Two rubber blades wipe oil off a skimmer's belt, each from its own pocket. This part holds one blade at the right angle.

- Blade: flat, 33 mm wide, 3 mm thick, 50 mm long. It stands on the pocket's floor and leans 25 degrees from upright towards the belt. About 20 mm at its tip must stay free to flex.
- Pocket: steel sheet, 45 mm long and 30 mm deep. Its wall on the belt's side leans 18 degrees the same way, and can support this part.
- Oil runs down the blade's face on the pocket's side and must reach the floor.
- The blade is pulled out upwards by hand and a new one dropped in.
- Forces stay under 2 N: the blade's own spring, and the belt's drag, which pushes it down.
- Coolant and oil to 70 °C; 3,000 a year, two for each skimmer.

With forces this small, thin sheet is enough: 0.8 mm 304, laser cut as a strip and folded over at both edges into open hems.

The hems leave 3.4 mm for the 3 mm blade, so it slides in and out by hand. No screw is needed, since the flexed blade wedges itself and the belt drags it downwards.

Each hem's lip covers 9 mm of the blade. Between the lips, 15 mm stay open towards the pocket, and oil runs down there to the floor. The bottom is open too, so the blade stands on the pocket's floor.

The height is 30 mm, which leaves 20 mm of the blade free. Outside, the holder measures 38 mm across, and fits the 45 mm pocket. It stands on the floor, leans its top on the sloping wall, and is welded there. Those two contacts alone don't give the 25 degrees, since the foot can slide along the floor. A jig must hold the foot's edge on the wall's side 30 × sin 25° − 30 × cos 25° × tan 18° = 3.8 mm out from the line where the faces of wall and floor would meet, until the holder is welded.

The part in CadQuery (millimetres):

```python
"""Wiper holder, drawn lying on its back: y runs up the blade from the holder's foot, z points into the pocket."""

import cadquery as cq

WIPER_W = 33
WIPER_T = 3
HOLDER_T = 0.8
HOLDER_H = 30
HOLDER_LIP = 9
HOLDER_GAP = WIPER_T + 0.4  # the wiper drops in and lifts out by hand

holder = (
    cq.Workplane("XZ", origin=(0, 0, HOLDER_GAP / 2))
    .slot2D(WIPER_W + HOLDER_GAP + 2 * HOLDER_T, HOLDER_GAP + 2 * HOLDER_T)
    .slot2D(WIPER_W + HOLDER_GAP, HOLDER_GAP)
    .extrude(-HOLDER_H)
)
opening = (
    cq.Workplane("XZ", origin=(0, 0, HOLDER_GAP / 2))
    .rect(WIPER_W - 2 * HOLDER_LIP, 2 * HOLDER_GAP, centered=(True, False))
    .extrude(-HOLDER_H)
)

result = holder.cut(opening)
```
